This is the upper of two parallel plates that hold the six arms of a heavy-lift drone. We need 200 a year. The datum is the hub's centre, with arms at 0°, 60° and so on.

- Arm clamps: M4 screws at 85 and 137 mm along each arm, 24.5 mm to either side.
- Spacers: M3 screws at 105 mm radius, midway between arms.
- Walls midway between arms: tabs 2 x 16 mm at 133 mm radius, 22 mm to either side.
- Electronics shelf: M3 posts at (±73, ±42).
- Antenna leads: grommets for 10 mm holes at (±113, -45).
- A hexagonal circuit board below, 120 mm across flats with its flats facing the arms, must lift out through the plate.
- A driver must reach M4 screws below at (±91, ±80) and (±91, ±90).
- Each arm brings 231 N m. The other plate is 57 mm away, centre to centre, so this one takes 4.1 kN towards the centre from each arm.
- Everything must fit in a circle of 150 mm radius, under a cover that lets some spray in.

The plate works as a ring squeezed by six forces of 4.1 kN. Midway between arms the ring force is also 4.1 kN. The narrowest section there, less its holes, is about 57 x 3 mm, so the mean stress is 24 MPa. The ring also bends between the arms, midway by 0.045 x 4.1 kN x 109 mm = 20 N m, which adds about 11 MPa at the inner edge. That makes 35 MPa, far below the 450 MPa or more at which 7075-T6 yields. I use 3 mm 7075-T6, cut flat and anodised, since every feature goes straight through.

The opening is a hexagon 136 mm across flats, 8 mm clear of the board on each side. It leaves about 5 mm of metal beside the shelf's post holes. The outline has a 59 mm flat across each arm, 8 mm beyond the outer clamp screws.

Wall slots are 2.3 x 16.5 mm, so six walls can find their places at once. Each pair of screws below shares one 9 x 19 mm slot for the driver.

The model, in build123d:

```python
"""Upper plate. The origin is on the hub's axis, at the plate's underside, 27 mm above the hub's centre."""

from math import cos, radians, sin
from build123d import *

ARMS = range(6)
ARM_STEP = 60
CLEAR = {3: 3.4, 4: 4.5, 5: 5.5}
PLATE_T = 3
TOP_PLATE_R, TOP_PLATE_SIDE, OPENING = 145, 31, 68  # the distribution board lifts out through the opening
ROOT_STATIONS = (85, 137)
ROOT_BOLT_Y = 24.5
ACCESS_W = 9  # slots in the upper plate, over the leg sockets' screws
WALL_R = 133
WALL_T = 2
TAB = 16
TAB_PITCH = 44
SPACER_R = 105
SHELF_POST = (73, 42)
ROD_AT = (113, -45)
GROMMET_D = 10
LEG_X = 126
LEG_Y = 85
SOCKET_SCREWS = [(x, side * y) for x, y in ((-35, 5), (-4, 7.5)) for side in (-1, 1)]
SIDES = (-1, 1)


def polar(r, angle, across=0):
    a = radians(angle)
    return r * cos(a) - across * sin(a), r * sin(a) + across * cos(a)


def circle_of(r, count, first=0):
    return [polar(r, first + 360 * i / count) for i in range(count)]


def corners(x, y):
    return [(i * x, j * y) for i in SIDES for j in SIDES]


def drilled(places, d, depth=None):
    with Locations(*places):
        Hole(d / 2, depth)


def outline(points, plane=Plane.XY):
    """A closed outline; a third figure rounds that corner."""
    with BuildSketch(plane) as sketch:
        Polygon(*[p[:2] for p in points], align=None)
        for p in points:
            if len(p) > 2:
                fillet(sketch.vertices().sort_by_distance(p[:2])[0], p[2])
    return sketch.sketch


MIDDLES = [ARM_STEP * (k + 0.5) for k in range(6)]
ROOT_BOLTS, ROOT_TAPS = ([polar(r, ARM_STEP * k, hand * side * ROOT_BOLT_Y) for k in ARMS for r, side in zip(ROOT_STATIONS, SIDES)] for hand in SIDES)
SPACERS = [polar(SPACER_R, a) for a in MIDDLES]
RODS = [(side * ROD_AT[0], ROD_AT[1]) for side in SIDES]


def hub_holes():
    """What both plates have: clamp bolts, spacer screws and slots for the walls' tabs."""
    drilled(ROOT_BOLTS + ROOT_TAPS, CLEAR[4])
    drilled(SPACERS, CLEAR[3])
    with Locations(*[Rot(0, 0, a) * Pos(WALL_R, side * TAB_PITCH / 2) for a in MIDDLES for side in SIDES]):
        Box(WALL_T + 0.3, TAB + 0.5, 4 * PLATE_T, mode=Mode.SUBTRACT)


with BuildPart() as plate:
    extrude(outline([(*polar(TOP_PLATE_R, ARM_STEP * k, side * TOP_PLATE_SIDE), 6) for k in range(6) for side in SIDES]), PLATE_T)
    extrude(outline([(*p, 8) for p in circle_of(OPENING / cos(radians(30)), 6, 30)]), PLATE_T, mode=Mode.SUBTRACT)
    hub_holes()
    heel_x, heel_y = SOCKET_SCREWS[1]
    with BuildSketch():
        with Locations(*corners(LEG_X + heel_x, LEG_Y)):
            SlotCenterToCenter(2 * heel_y, ACCESS_W, rotation=90)
    extrude(amount=PLATE_T, mode=Mode.SUBTRACT)
    drilled(corners(*SHELF_POST), CLEAR[3])
    drilled(RODS, GROMMET_D)

result = plate.part
```
